Design the lower of two parallel jaws that push a roll pin out of a key and press one in. Datum: its 5.9 mm pivot pin, x toward the tail, y away from the other jaw.

- Handle cheeks: 10.3 mm apart.
- A 3.9 mm guide pin at y 0 moves from x 38.3 (open, where it stops the jaw) to 45.4.
- The jaws' pivots close from 28.9 to 15.6 mm apart, where the jaws stop each other. A 5.9 mm pin lies midway between them, at x 19.2 to 22.7.
- A 4.53 mm tube is fixed at x −9.5. Its 1.95 mm needle bottoms at y 6 and must be releasable from the side.
- The other jaw's tube, also 4.53 mm, slides at x −17.3 and must stay free of tilt at ordinary loads; its needle tip travels from y 13.6 to 26.9.
- Two 6.6 mm springs, one round each tube, seat at y −4.5.

That needle empties an 8 mm holder, which needs 10 mm clear. At x −28.5, free pins of 1.8 and 2.0 mm must stand upright. Load 1,150 N; 10,000 a year; no bore grinding.

One plate can hold the pivot, tail, nose and a hook to back the key. It is 42CrMo4 bought at about 30 HRC, because hardening later would move bores that cannot be ground. It is laser-cut, ground to 9.8 mm, machined and zinc plated.

The hook's bearing face is at y 25.3, leaving 11.7 mm beyond the open needle. A 2.5 mm notch lets the pin out. The hook arm is 3.9 mm deep: 1,150 N at 10.5 mm gives about 490 MPa before the corner raises it, against a yield near 750 MPa.

The tail has an open 4.0 mm slot whose root stops the guide pin. Its inner edge, at y −7.8, meets the other jaw; further forward the face steps back to −4.5, clearing the middle pin by 0.35 mm.

The fixed tube is pressed into a 4.5 mm socket, and an M3 cross hole takes the needle's set screw. The sliding tube gets 4.9 mm, so the guide pin takes the tilt at ordinary loads. Two nose seats, 1.9 and 2.1 mm across and 2 mm deep, hold the pins.

The model, in CadQuery:

```python
"""Lower jaw."""

from math import cos, radians
import cadquery as cq

arm = 24  # centre rivet to jaw pivot, and to guide rivet
open_angle = 37  # of that line to the middle of the pliers
pivot_x = arm * cos(radians(open_angle))
pivot_d = 6
guide_d = 4
pin_play = 0.1
jaw_t = 9.8  # ground from 10 mm plate
nose_x, pad_x, tail_x = -34, -24.4, 49.2
tail_y, pad_y, face_y, back_y, nose_y, sill_y, anvil_y, hook_y = -7.8, -5.7, -4.5, 5, 7.8, 10.8, 25.3, 29.2
nose_crown = 2
column_w, finger_t, finger_taper = 11.2, 2, 7
notch_w = 2.5  # lets a roll pin out through the hook, and a punch in or out
mouth_x = 28  # where the tail enters the handle
heel_x = (26.5, 31)  # the inner face drops to the tail behind the centre rivet
outer_prong_x, slot_lead = 48, 0.8  # the slot's mouth flares to find the guide rivet
slot_x = 2 * pivot_x + pin_play / 2  # centre of the slot's round root: the stop when open
front_rod_x, rear_rod_x = -17.3, -9.5
lower_hook = dict(column_x=-6.8, sill_x=-18, tip_x=-19, punch_x=front_rod_x, rod_x=rear_rod_x)
bore_d = 4.9  # for the other jaw's rod: wide, so that the guide rivets take the jaws' tilt
socket_d, socket_depth, drill_point = 4.5, 5.7, 140  # reamed for the jaw's own rod
shank_hole_d, floor_y = 2, 6  # the punch runs on past the socket and bears on this floor
lock_y = 4
lock_d = 3
seat_x, seat_depth = -28.5, 2  # the lower pad's seats start a pin; the plain upper pad presses it flush
seats = [(-2.6, 1.9), (2.6, 2.1)]  # z, diameter: for free roll pins of size 1.5 (ISO 8752: up to 1.8) and 1.7 (up to 2)


def jaw_outline(hook):
    """Corners (x, y, radius) of the plate, anticlockwise from the nose pad."""
    column_x, sill_x, tip_x = hook["column_x"], hook["sill_x"], hook["tip_x"]
    rear_x = column_x + column_w
    inside = [(nose_x, pad_y, 0), (pad_x, pad_y, 0), (pad_x, face_y, 0.5), (heel_x[0], face_y, 3), (heel_x[1], tail_y, 3)]
    flare, throat_x = guide_d / 2 + slot_lead, outer_prong_x - 2 * slot_lead
    tail = [(tail_x, tail_y, 2.5), (tail_x, -flare, 0), (throat_x, -flare / 2, 0), (throat_x, flare / 2, 0), (outer_prong_x, flare, 0), (outer_prong_x, back_y, 1)]
    back = [(mouth_x, back_y, 20), (rear_x + column_w, back_y + 0.8, 30), (rear_x, nose_y + 0.3, 3.5)]
    finger = [(rear_x, hook_y, 4.5), (tip_x + finger_taper, hook_y, 20), (tip_x, anvil_y + finger_t, 0.8), (tip_x, anvil_y, 0)]
    window = [(column_x, anvil_y, 1.2), (column_x, sill_y, 1.2), (sill_x, sill_y, 0), (sill_x, nose_y, 0.5), (nose_x, nose_y, 0)]
    return inside + tail + back + finger + window


def jaw_plate(corners):
    points = [c[:2] for c in corners]
    plate = cq.Sketch().polygon(points + points[:1])
    for x, y, radius in corners:
        if radius:
            plate = plate.reset().vertices(cq.selectors.NearestToPointSelector((x, y, 0))).fillet(radius)
    return plate.reset()


hook = lower_hook
under = 1
pin_seats = seats

inner_face = cq.Workplane("XZ", origin=(0, face_y, 0))
part = cq.Workplane("XY").placeSketch(jaw_plate(jaw_outline(hook))).extrude(jaw_t / 2, both=True)

# crowned nose
crown = (
    cq.Workplane("XZ")
    .moveTo(nose_x + nose_crown, jaw_t / 2)
    .threePointArc((nose_x, 0), (nose_x + nose_crown, -jaw_t / 2))
    .lineTo(nose_x - 1, -jaw_t / 2)
    .lineTo(nose_x - 1, jaw_t / 2)
    .close()
    .extrude(hook_y, both=True)
)
part = part.cut(crown)

# pivot hole and tail slot
part = part.cut(cq.Workplane("XY").circle(pivot_d / 2).extrude(jaw_t, both=True))
part = part.cut(
    cq.Workplane("XY", origin=(tail_x, 0, 0))
    .slot2D(2 * (tail_x - slot_x) + guide_d, guide_d)
    .extrude(jaw_t, both=True)
)

# the other jaw's rod passes through; its own rod and punch are seated
part = part.copyWorkplane(inner_face).pushPoints([(hook["punch_x"], 0)]).hole(bore_d, sill_y - face_y + 1)
part = part.copyWorkplane(inner_face).pushPoints([(hook["rod_x"], 0)]).hole(socket_d, socket_depth)
part = (  # the drill's point leads the punch in
    part.copyWorkplane(cq.Workplane("XZ", origin=(0, face_y + socket_depth, 0)))
    .pushPoints([(hook["rod_x"], 0)])
    .cskHole(shank_hole_d, socket_d, drill_point, floor_y - face_y - socket_depth)
)
for z, d in pin_seats:
    part = (
        part.copyWorkplane(cq.Workplane("XZ", origin=(0, pad_y, 0)))
        .pushPoints([(seat_x, z)])
        .hole(d, seat_depth)
    )

# the roll pin leaves through this notch
part = part.cut(
    cq.Workplane("XZ", origin=(hook["tip_x"] - 1, hook_y, 0))
    .slot2D(2 * (hook["punch_x"] - hook["tip_x"] + 1) + notch_w, notch_w)
    .extrude(hook_y - anvil_y)
)
part = part.cut(
    cq.Workplane("XY", origin=(hook["rod_x"], lock_y, 0)).circle(lock_d / 2).extrude(under * jaw_t / 2)
)

result = part
```
